Cover for a small box of vacuum valves that sits on a cabinet, close under a moving robot arm. Datum: the middle of the box's underside; x lengthwise, z up, in mm.

- Tray: 195 long and 189.6 wide. Its two end walls, at x = ±97.5, rise to z = 60.5; its long sides are open.
- Four posts with M4 threads end at z = 60.5, at x = ±82.5, y = ±80.
- The solenoid valve and the vacuum switch in the box are IP65.
- A hose elbow, 23 in diameter, screws into a port inside the box at x = 38, z = 21.5. It points toward +y and is fitted after the cover.
- The arm's lowest part passes at z = 94.
- The cover comes off straight upward for service, once the elbow is out.
- Dust, splashes, 0 to 40 °C.
- 150 a year.

The tray already has its ends, so the cover needs only a roof and two long sides. A single U of 5052 sheet, 1.5 mm thick, does that with two folds and no welds.

It is 195 mm long and 196 mm wide outside. The sides pass the tray with 1.7 mm of room each, so the cover drops on without scraping. They reach down to the tray's underside and cover the open flanks. The same 1.7 mm stays open as a slit at each upright corner and along the floor, so some splashes get in; valve and switch are IP65 and stand them. The roof lies on the posts and end walls at 60.5 mm. With M4 screw heads the top is at 66 mm, 28 mm below the arm.

Four 4.5 mm holes meet the posts. One side has a round 24 mm hole for the elbow, 0.5 mm larger all round. A slot open at the bottom would let the cover off with the hose on, but it would leave a gap 24 mm wide for splashes.

CAD program (FreeCAD, mm):

```python
"""Valve box lid."""

import FreeCAD as App
import Part
from FreeCAD import Vector

CLEAR = {3: 3.4, 4: 4.5, 5: 5.5, 6: 6.6, 8: 9, 10: 11, 12: 13.5, 16: 17.5}
PANEL_THREAD = 22
BOX = dict(long=195, wide=196, high=62, t=1.5, posts=(165, 160))
EJECTOR = dict(at=(-5, 58), size=(140, 42, 40), port=43)


def corners(wide, high, x=0, y=0):
    return [(x + u * wide / 2, y + v * high / 2) for u, v in ((1, 1), (-1, 1), (-1, -1), (1, -1))]


def rounded_block(long, wide, high, radius):
    """A block centred on the z axis, with its two long top edges rounded."""
    block = Part.makeBox(long, wide, high, Vector(-long / 2, -wide / 2, 0))
    edges = [e for e in block.Edges
             if abs(e.CenterOfMass.z - high) < 1e-6 and abs(e.CenterOfMass.x) < 1e-6]
    return block.makeFillet(radius, edges)


def box_posts():
    return corners(*BOX["posts"])


HOSE_PORT = Vector(EJECTOR["at"][0] + EJECTOR["port"], EJECTOR["at"][1] + EJECTOR["size"][1] / 2, EJECTOR["size"][2] / 2)  # on the +y side, well under the arm's sweep


def make_box_lid():
    long, wide, high, t = BOX["long"], BOX["wide"], BOX["high"], BOX["t"]

    # folded sheet; every inside radius is one thickness
    outside = rounded_block(long, wide, high, 2 * t)
    inside = rounded_block(long, wide - 2 * t, high - t, t)
    lid = outside.cut(inside)

    for x, y in box_posts():
        lid = lid.cut(Part.makeCylinder(CLEAR[4] / 2, 3 * t, Vector(x, y, high - 2 * t)))

    port = Part.makeCylinder(PANEL_THREAD / 2 + 1, wide, HOSE_PORT + Vector(0, 0, t), Vector(0, 1, 0))
    return lid.cut(port).removeSplitter()


result = make_box_lid()
Part.show(result)
```
